Inside a spray cabin, overspray must not settle on the edges of the conveyor belt or get under it. One cover runs along each edge.

Distances are from the belt's centre line, heights from the bed on which the belt slides.

- The belt is 2 mm thick and its edge runs at 300 mm. It wanders a little and must not rub.
- At least 500 mm of belt must stay free for the work.
- The cover is fixed to a steel flange, level with the bed, from 310 to 350 mm. M5 threads lie at 330 mm, at 260 and 780 mm to each side of the cover's middle.
- It should cover about 1.7 m of belt.
- Lacquer dries on it daily and is scraped or wiped off with solvent.
- 50 a year.

Daily scraping would soon break a paint film, so the cover is polished 304 stainless, 2 mm thick. Laser cutting and two folds make it; one shape fits both sides when turned round.

In section it is a step. The foot lies on the flange. The riser stands 314 mm from the centre, which leaves the belt edge 14 mm to wander. The lip's underside is 14 mm above the bed and so 12 mm above the belt. It reaches in to 255 mm. That shields 45 mm of belt on each side and leaves 510 mm for the work.

The folds also stiffen a strip 1,680 mm long, so four screws are enough. The inner two holes are 5.5 mm and locate it. The outer two are slots, 7.5 × 5.8 mm along the strip, to make up for errors of pitch over 1,560 mm.

CAD program (build123d, mm):

```python
"""Long edge cover. x = 0 is the row of screws, 330 mm from the belt's centre line, and the belt lies toward -x; y = 0 is the cover's middle, z = 0 the height of the bed."""

from build123d import *

PANEL_HOLE, PANEL_SLOT = 5.8, 7.5  # end slots for M5: as wide as an ISO 273 coarse hole, and of a length that the screws' heads cover
RAIL_X = 350
RAIL_FLANGE = 40
RAIL_HOLE_X = 330
COVER_T, COVER_IN, COVER_RISE = 2, 255, 14
LONG_COVER = 1680
LONG_COVER_HOLES = (-780, -260, 260, 780)
X, Y, Z = Vector(1, 0, 0), Vector(0, 1, 0), Vector(0, 0, 1)
BASED = (Align.CENTER, Align.CENTER, Align.MIN)
CLEAR = {4: 4.5, 5: 5.5, 6: 6.6, 8: 9, 10: 11, 12: 13.5, 16: 17.5}
SIDES = (1, -1)


def at(point, up=Z, along=None):
    """The place at a point with its z axis along `up`."""
    up = Vector(up)
    return Location(Plane(point, x_dir=along or (Y if abs(up.X) > 0.9 else X), z_dir=up))


def outline(corners):
    """A face through corners (x, y), or (x, y, radius) where rounded."""
    with BuildSketch() as face:
        Polygon(*[c[:2] for c in corners], align=None)
        for c in corners:
            if len(c) > 2:
                fillet(face.vertices().sort_by_distance((c[0], c[1], 0))[0], c[2])
    return face.sketch


def bend_radius(t):
    return {3: 4, 4: 5, 5: 5, 6: 8, 12: 16}.get(t, t)


def folded(points, t):
    """The section of a sheet of thickness t, folded along the middle line through the points."""
    points, r = [Vector(p) for p in points], bend_radius(t)
    runs = [(b - a).normalized() for a, b in zip(points, points[1:])]
    faces = {1: [], -1: []}
    for p, before, after in zip(points, [runs[0], *runs], [*runs, runs[-1]]):
        mitre, turn = Z.cross(before + after) / (1 + before.dot(after)), before.cross(after).Z
        for s in SIDES:
            corner = p + mitre * (s * t / 2)
            faces[s].append((corner.X, corner.Y) if abs(turn) < 1e-6 else (corner.X, corner.Y, r if turn * s > 0 else r + t))
    return outline(faces[1] + faces[-1][::-1])


def boss(d, points, direction, length, mode=Mode.ADD):
    with Locations(*[at(p, direction) for p in points]):
        Cylinder(d / 2, length, align=BASED, mode=mode)


def drill(d, points, direction, depth):
    boss(d, points, direction, depth, Mode.SUBTRACT)


def pierce(d, points, t):
    """Holes through a sheet that lies on z = 0."""
    drill(d, [(x, y, 0) for x, y in points], Z, t)


def slots(length, width, points, t, angle=0):
    """Slots through a sheet that lies on z = 0, at the angle to x."""
    with BuildSketch() as faces, Locations(*points):
        SlotOverall(length, width, rotation=angle)
    extrude(faces.sketch, t, mode=Mode.SUBTRACT)


COVER_STEP = RAIL_X - RAIL_FLANGE + 5 - RAIL_HOLE_X


def edge_cover(length, holes, reach=COVER_IN):
    t, step = COVER_T / 2, COVER_STEP
    extrude(Plane.XZ * folded([(RAIL_X - RAIL_HOLE_X, t), (step, t), (step, COVER_RISE + t), (reach - RAIL_HOLE_X, COVER_RISE + t)], COVER_T), length / 2, both=True)
    pierce(CLEAR[5], [(0, y) for y in holes], COVER_T)


with BuildPart() as strip:
    edge_cover(LONG_COVER, LONG_COVER_HOLES[1:-1])
    slots(PANEL_SLOT, PANEL_HOLE, [(0, LONG_COVER_HOLES[0]), (0, LONG_COVER_HOLES[-1])], COVER_T, 90)

result = strip.part
```
